This housing joins the robot's base reducer to the turntable, carries the motor and keeps the grease in. Heights are from the reducer's flange face, radii from its axis.

- Reducer, below: flange Ø222, pilot Ø182 rising 12, eight M10 screws on Ø204 from 7.5°, an 8 mm pin at radius 102, −15°.
- Gear wheel, inside: Ø135, from 29 to 43 up.
- Motor, above: axis at radius 87, 120°; face 69 up; pilot Ø95; four M8 on Ø130. Its pinion is Ø45, with its foot 27 up.
- Turntable: bears 21 up, with a Ø222 bore below that and M10 threads over the reducer's screws, except the two under the motor. The reducer's pin runs on into it, to 30 up. Its openings above are Ø176, and 114 square for the motor.
- A fixed Ø48 tube on the axis, with a 72 x 8 lip seal.
- Earth lead, above: ring terminal for an M5 screw, at x −48, y −24, 65 up.

It passes 1,225 Nm of turning and 1,500 Nm of tilting. 300 a year.

A closed dome with a motor pad on its flank is a casting shape, and 300 a year suits sand. Ductile iron is stiff, and takes threads and the bored reducer seat. One core forms the gear room and leaves through the open bottom and the tube's hole.

The room is 146 mm wide, 5.5 mm clear of the wheel, with its roof 3 mm above it. The dome's wall is about 11 mm. A 50 mm bore under the motor opens into the room for the pinion.

The reducer's seat and the tube's seal seat are cut from below in one set-up, so the seal runs true. A sharp edge at the roof would shave the seal's rubber and let grease out, so the seal seat has a chamfer there, 1 mm deep at 20°. Its cut starts 1 mm below the roof and is 2 mm long: one of 0.5 mm would end in the air, 0.5 mm short of the edge. The mouth is 72.7 mm wide, which takes in the rubber's oversize of about 0.3 mm, and 7 of the seat's 8 mm stay straight. The rim is milled to 221.86 mm to centre the turntable. Six screws clamp reducer, housing and turntable together: 1,225 / 0.102 / 6 = 2 kN of sliding load each. The two under the motor end in threads in the housing. Two ports take grease, and three 6.6 mm holes let the reducer be pushed off.

CAD program (CadQuery, mm):

```python
"""Gear housing of J1, the robot's base axis. z = 0 is the robot's mounting face; the reducer's flange face is at z = 125."""

import math
import cadquery as cq

PITCH = {5: 0.8, 8: 1.25, 10: 1.5}
CLEARANCE = {6: 6.6, 10: 11}
DRILL_POINT = 140
DRAFT = 1
WIDE_PLAY = 0.14
LEAD = 0.5  # lead-in chamfer
PRESS = 0.02  # off the hole of a pressed m6 pin


def polar(radius, angle, about=(0, 0)):
    return about[0] + radius * math.cos(math.radians(angle)), about[1] + radius * math.sin(math.radians(angle))


def circle(d, count, start=0, about=(0, 0)):
    return tuple(polar(d / 2, start + 360 * k / count, about) for k in range(count))


def level(height):
    return cq.Workplane("XY", origin=(0, 0, height))


def tapped(face, points, size, depth, way=-1):
    """Tapped holes that start at the height of a face and run down, or up if way is 1."""
    drill = math.ceil(round((size - PITCH[size]) * 10, 6)) / 10
    drilled = depth + 2 * PITCH[size]
    tip = drilled + drill / 2 / math.tan(math.radians(DRILL_POINT / 2))
    hole = (
        cq.Workplane("XZ")
        .polyline([
            (0, 0),
            (size / 2, 0),
            (size / 2, way * depth),
            (drill / 2, way * depth),
            (drill / 2, way * drilled),
            (0, way * tip),
        ])
        .close()
        .revolve(360, (0, 0), (0, 1))
        .val()
    )
    return level(face).pushPoints(points).eachpoint(lambda loc: hole.moved(loc), True)


SERVO_PILOT, SERVO_BOLT_CIRCLE = 95, 130
PLUG_SIZE = 10  # screw plugs and air fittings, M10 x 1
J1_HOLLOW = 50
J1_TUBE_D = J1_HOLLOW - 2
J1_SEAL = (72, 8)  # outside and width of the DIN 3760 lip seal on the tube
J1_TUBE_WAY = J1_TUBE_D + 5  # through the gear housing's dome
J1_FLANGE = (103, 125)
J1_TOP = 137
J1_CASE_D = 182
J1_FLANGE_D = 222
J1_CASE_BOLTS = circle(204, 8, 7.5)
J1_MODULE = 1.5
J1_WHEEL_TEETH = 88
J1_PINION_TEETH = 28
J1_MOTOR_ANGLE, J1_MOTOR_FACE = 120, 194
J1_MOTOR_AT = polar(J1_MODULE * (J1_WHEEL_TEETH + J1_PINION_TEETH) / 2, J1_MOTOR_ANGLE)
PINION_FOOT = 152
HOUSING_SEAT = 146
GEAR_ROOM_D, GEAR_ROOM_TOP, DOME_D, DOME_TOP, MOTOR_PAD = 146, 171, 168, 187, 108
HOUSING_EARTH_AT, HOUSING_EARTH_FACE = (-48, -24), DOME_TOP + 3
J1_PLUGS = ((35, 35), (40, -30))
J1_MOTOR_BOLTS = tuple(at for at in J1_CASE_BOLTS if math.dist(at, J1_MOTOR_AT) < MOTOR_PAD / 2)
J1_TABLE_BOLTS = tuple(at for at in J1_CASE_BOLTS if at not in J1_MOTOR_BOLTS)
PUSH_OFF_HOLES = [polar(101, J1_MOTOR_ANGLE + 90 * k) for k in (1, 2, 3)]  # they also take the M6 screws that hold the casting down for machining

under, top = J1_FLANGE[1], HOUSING_SEAT - 2
pilot = (J1_FLANGE_D - WIDE_PLAY) / 2

# flange and dome
housing = (
    cq.Workplane("XZ")
    .polyline([
        (0, under),
        (pilot, under),
        (pilot, top),
        (DOME_D / 2 + 1, top),
        (DOME_D / 2, DOME_TOP),
        (0, DOME_TOP),
    ])
    .close()
    .revolve(360, (0, 0), (0, 1))
    .edges(cq.selectors.RadiusNthSelector(1))
    .fillet(4)
    .edges(">Z")
    .fillet(8)
)

# bosses under the turntable, motor pad and earth boss
table_bosses = (
    level(top)
    .pushPoints([(0.98 * x, 0.98 * y) for x, y in J1_TABLE_BOLTS])
    .circle(10)
    .extrude(HOUSING_SEAT - top, taper=3 * DRAFT)
)
motor_pad = (
    cq.Workplane(cq.Plane(origin=(*J1_MOTOR_AT, top), xDir=(*polar(1, J1_MOTOR_ANGLE), 0), normal=(0, 0, 1)))
    .placeSketch(cq.Sketch().rect(MOTOR_PAD + 2, MOTOR_PAD + 2).vertices().fillet(11))
    .extrude(J1_MOTOR_FACE - top, taper=DRAFT)
)
earth_boss = (
    level(DOME_TOP - 1)
    .pushPoints([HOUSING_EARTH_AT])
    .circle(10)
    .extrude(HOUSING_EARTH_FACE - DOME_TOP + 1, taper=8 * DRAFT)
)
housing = housing.union(table_bosses).union(motor_pad).union(earth_boss)

# J1 case seat, gear room, tube seal seat and cable tube way
gear_room = (
    cq.Workplane("XZ")
    .moveTo(0, under)
    .lineTo(J1_CASE_D / 2 + 1, under)
    .lineTo(J1_CASE_D / 2, under + 1)
    .lineTo(J1_CASE_D / 2, J1_TOP + 2)
    .lineTo(GEAR_ROOM_D / 2, J1_TOP + 2)
    .lineTo(GEAR_ROOM_D / 2, GEAR_ROOM_TOP - 4)
    .tangentArcPoint((GEAR_ROOM_D / 2 - 4, GEAR_ROOM_TOP), relative=False)
    .lineTo(J1_SEAL[0] / 2 + math.tan(math.radians(20)), GEAR_ROOM_TOP)  # chamfers the roof's edge for the seal's rubber
    .lineTo(J1_SEAL[0] / 2, GEAR_ROOM_TOP + 1)
    .lineTo(J1_SEAL[0] / 2, GEAR_ROOM_TOP + J1_SEAL[1])
    .lineTo(J1_TUBE_WAY / 2, GEAR_ROOM_TOP + J1_SEAL[1])
    .lineTo(J1_TUBE_WAY / 2, DOME_TOP + 1)
    .lineTo(0, DOME_TOP + 1)
    .close()
    .revolve(360, (0, 0), (0, 1))
)
housing = housing.cut(gear_room)

# J1 motor seat and pinion room
motor_seat = (
    cq.Workplane("XZ")
    .polyline([
        (0, PINION_FOOT - 2),
        (25, PINION_FOOT - 2),
        (25, J1_MOTOR_FACE - 5),
        (SERVO_PILOT / 2, J1_MOTOR_FACE - 5),
        (SERVO_PILOT / 2, J1_MOTOR_FACE - LEAD),
        (SERVO_PILOT / 2 + LEAD, J1_MOTOR_FACE),
        (0, J1_MOTOR_FACE),
    ])
    .close()
    .revolve(360, (0, 0), (0, 1))
    .translate((*J1_MOTOR_AT, 0))
)
housing = housing.cut(motor_seat)

# case screws, push-off holes and J1 case dowel, through the flange
housing = (
    housing
    .copyWorkplane(level(HOUSING_SEAT))
    .pushPoints(J1_TABLE_BOLTS)
    .hole(CLEARANCE[10])
    .copyWorkplane(level(HOUSING_SEAT))
    .pushPoints(PUSH_OFF_HOLES)
    .hole(CLEARANCE[6])
    .copyWorkplane(level(HOUSING_SEAT))
    .pushPoints([polar(102, -15)])
    .hole(8 - PRESS)
)

# grease ports with their plug seats
housing = (
    housing
    .copyWorkplane(level(DOME_TOP))
    .pushPoints(J1_PLUGS)
    .cboreHole(PLUG_SIZE, 18, 2, depth=DOME_TOP - GEAR_ROOM_TOP + 4)
)

# case screws under the motor, J1 motor screws and earth screw
housing = (
    housing
    .cut(tapped(J1_FLANGE[1], J1_MOTOR_BOLTS, 10, 21, way=1))
    .cut(tapped(J1_MOTOR_FACE, circle(SERVO_BOLT_CIRCLE, 4, 45 + J1_MOTOR_ANGLE, J1_MOTOR_AT), 8, 16))
    .cut(tapped(HOUSING_EARTH_FACE, [HOUSING_EARTH_AT], 5, 10))
)

result = housing
```
